- One of two levers through which an actuator tips a roll-carrying mandrel.
- Datum: pivot axis; x forward, z up, mandrel hanging.
- Pivot: pressed-in dry bush, 23 outside.
- Actuator pin: 16 mm at (−130, 3), up to 4.05 kN, 130 mm off the pivot at worst.
- Mandrel flank on the inner face: two 12 mm round nuts stand out 4.2 mm at (37, 45.5) and (37, −44.5), each with an M8 cap screw; M10 stud at (37, 0.5).
- Pressed 10 mm stop pin at (−75, −14.5); sunk M6 at (−37.5, −15) for a cross spacer.
- M4 cable clip screw on the top edge at x −17, 4.5 mm from the inner face.
- Room: 12.7 mm between mandrel and guide pad; roll end at z −78.5.
- Clean indoor duty; 60 a year.

The actuator puts 4.05 × 0.130 = 0.53 kN m into this lever, and it leaves through two nuts 90 mm apart, as a couple of 5.9 kN. I let the nuts' ends sit in reamed 12 mm seats, so they carry the load in shear and the screws only clamp.

Those joints set the thickness: a 4.5 mm seat, a 5 mm counterbore for the screw head and 2.5 mm of land between them make 12, inside the 12.7 available. The 8 mm head on its 1.6 mm washer still stands 4.6 mm out, but it never swings nearer than 25 mm to the guide pad. Bending then hardly matters; at the bush the lever is about 80 mm deep and works near 60 MPa.

So plain 304 plate is enough, laser cut and then bored for the bush, pins and seats. The arm tapers to an 18 mm radius around the actuator pin. The lower edge stops 55 mm below the pivot, well clear of the roll. The clip's thread goes straight into the top edge.

The model, in build123d:

```python
"""Near cheek, drawn flat: the origin is on the pivot axis at the inner face, x forward, y up (the brief's z), z toward the outer face.

PIVOT, PAD_SCREWS, SPACER_AT, STOP_PIN_Z, CHEEK_SCREW_X, CHEEK_SCREW_Z and CHEEK_BOLT_Z are places on the machine's frame; LEAD_CLIP_Y counts from its middle.
"""

import math
from typing import NamedTuple
from build123d import *

UP = (0, 0, 1)
DOWN = (0, 0, -1)
LEAD_IN = 0.5
PRESS = 0.04  # interference of the stop pin, taken off its hole; the bush is itself oversize
ANCHOR_D = 16
PIVOT = (682.5, 20)
LEVER = (-130, 3)  # rod pin from the pivot
ROD_EYE = (PIVOT[0] + LEVER[0], PIVOT[1] + LEVER[1])
PIVOT_BUSH = (20, 23, 11.5, 30, 1.5)
PAD_SCREWS = [(601, 14.5), (614, 14.5)]
STOP_PIN_Z = 5.5
STOP_PIN_D = 10
SPINE_W = 46
CHEEK_T, CHEEK_EYE_R, CHEEK_R, CHEEK_KEEL_R = 12, 18, 13, 150
CHEEK_FRONT, CHEEK_REAR, CHEEK_TOP, CHEEK_NECK, CHEEK_BOTTOM, CHEEK_KEEL = 58.5, 13, 59, 25, -55, -31  # from the pivot
WAIST_R, WAIST_DEPTH = 70, 6.5
CHEEK_IN = SPINE_W / 2
CHEEK_SCREW_X, CHEEK_SCREW_Z, CHEEK_BOLT_Z, CHEEK_CBORE_D, CHEEK_CBORE = 719.5, (65.5, -24.5), 20.5, 18, 5
SHEAR_NUT_D = 12
SHEAR_SEAT = 4.5
LEAD_CLIP_AT = 30
LEAD_CLIP_Y = -27.5
SPACER_AT = (645, 5)
COARSE = {3: 0.5, 4: 0.7, 5: 0.8, 6: 1, 8: 1.25, 10: 1.5}
CLEAR = {3: 3.2, 4: 4.5, 5: 5.5, 6: 6.6, 8: 9, 10: 10.5}
SUNK = 2.24  # ISO 10642 head, in diameters
DRILL_POINT = 0.3  # in diameters


class Bore(NamedTuple):
    """A round hole. fit: drilled, reamed or tapped; depth: of its full size; blind: how deep the drill goes in all; sink: across its 90 degree mouth."""
    at: tuple
    along: tuple
    d: float
    depth: float
    fit: str = "drilled"
    sink: float = 0
    blind: float = 0
    pitch: float = 0

    @property
    def core(self):
        return round(self.d - self.pitch + 0.001, 1) if self.fit == "tapped" else self.d


def reamed(at, along, d, depth):
    return Bore(at, along, d, depth, "reamed", d + 2 * LEAD_IN)


def tapped(at, along, d, depth, blind=False, pitch=None):
    pitch = pitch or COARSE[d]
    return Bore(at, along, d, depth, "tapped", blind=depth + math.ceil(2.5 * pitch) if blind else 0, pitch=pitch)


def sunk(at, along, d, depth, deeper=0):
    return Bore(at, along, CLEAR[d], depth, sink=SUNK * d + 2 * deeper)


def drill(bores):
    """Cuts these holes in the part that is being built."""
    foot = (Align.CENTER, Align.CENTER, Align.MIN)
    for b in bores:
        mouth = Plane(origin=b.at, z_dir=b.along)
        with Locations(mouth):
            Cylinder(b.d / 2, b.depth, align=foot, mode=Mode.SUBTRACT)
            if b.sink:
                Cone(b.sink / 2, b.d / 2, (b.sink - b.d) / 2, align=foot, mode=Mode.SUBTRACT)
            if b.blind:
                Cylinder(b.core / 2, b.blind, align=foot, mode=Mode.SUBTRACT)
        if b.blind:
            with Locations(mouth.offset(b.blind)):
                Cone(b.core / 2, 0, DRILL_POINT * b.core, align=foot, mode=Mode.SUBTRACT)


def corners(sketch, *points):
    """The sketch's corners nearest to these points."""
    return [sketch.vertices().sort_by_distance((*p, 0))[0] for p in points]


PAD_AT = ((PAD_SCREWS[0][0] + PAD_SCREWS[1][0]) / 2, PAD_SCREWS[0][1])


def cheek_outline():
    """About the pivot."""
    keel = (CHEEK_KEEL, CHEEK_BOTTOM)
    turn = math.atan2(keel[1] - LEVER[1], keel[0] - LEVER[0]) - math.acos(CHEEK_EYE_R / math.dist(keel, LEVER))
    under = (LEVER[0] + CHEEK_EYE_R * math.cos(turn), LEVER[1] + CHEEK_EYE_R * math.sin(turn))
    over = (LEVER[0], LEVER[1] + CHEEK_EYE_R)
    lobes = [(CHEEK_FRONT, CHEEK_BOTTOM), (CHEEK_FRONT, CHEEK_TOP), (CHEEK_REAR, CHEEK_TOP), (CHEEK_REAR, CHEEK_NECK)]
    with BuildSketch() as outline:
        with BuildLine():
            Polyline(under, keel, *lobes, over)
            ThreePointArc(over, (LEVER[0] - CHEEK_EYE_R, LEVER[1]), under)
        make_face()
        fillet(corners(outline, keel), CHEEK_KEEL_R)
        fillet(corners(outline, *lobes), CHEEK_R)
        with Locations((CHEEK_FRONT - WAIST_DEPTH + WAIST_R, CHEEK_BOLT_Z - PIVOT[1])):
            Circle(WAIST_R, mode=Mode.SUBTRACT)
    return outline.sketch


def cheek_bores(hand):
    """hand: 1 for the near cheek, -1 for the far one, which is its mirror image. Gives the holes, the counterbores and the shear nuts' seats."""
    spot = lambda x, z: (x - PIVOT[0], hand * (z - PIVOT[1]), CHEEK_T)
    holes = [
        reamed(spot(*PIVOT), DOWN, PIVOT_BUSH[1], CHEEK_T),
        reamed(spot(*ROD_EYE), DOWN, ANCHOR_D, CHEEK_T),
        Bore(spot(CHEEK_SCREW_X, CHEEK_BOLT_Z), DOWN, CLEAR[10], CHEEK_T),
        sunk(spot(*SPACER_AT), DOWN, 6, CHEEK_T),
        reamed(spot(PAD_AT[0], STOP_PIN_Z), DOWN, STOP_PIN_D - PRESS, CHEEK_T),
        *[Bore(spot(CHEEK_SCREW_X, z), DOWN, CLEAR[8], CHEEK_T) for z in CHEEK_SCREW_Z],
    ]
    counterbores = [Bore(spot(CHEEK_SCREW_X, z), DOWN, CHEEK_CBORE_D, CHEEK_CBORE) for z in CHEEK_SCREW_Z]
    return holes, counterbores, [reamed((*b.at[:2], 0), UP, SHEAR_NUT_D, SHEAR_SEAT) for b in counterbores]


def make_cheek():
    holes, counterbores, seats = cheek_bores(1)
    with BuildPart() as cheek:
        extrude(cheek_outline(), CHEEK_T, dir=UP)
        drill(holes + counterbores + seats)
    return cheek.part


NECK_SLOPE = math.atan2(CHEEK_NECK - LEVER[1] - CHEEK_EYE_R, CHEEK_REAR - LEVER[0])  # of the cheek's upper edge


def on_neck(along, up):
    """A point over the near cheek's upper edge, from the lead clip's screw."""
    c, s = math.cos(NECK_SLOPE), math.sin(NECK_SLOPE)
    return CHEEK_REAR + (along - LEAD_CLIP_AT) * c - up * s, CHEEK_NECK + (along - LEAD_CLIP_AT) * s + up * c


LEAD_CLIP_THREAD = tapped((*on_neck(0, 0), -LEAD_CLIP_Y - CHEEK_IN), (math.sin(NECK_SLOPE), -math.cos(NECK_SLOPE), 0), 4, 10.5, blind=True)

with BuildPart() as cheek:
    add(make_cheek())
    drill([LEAD_CLIP_THREAD])

result = cheek.part
```
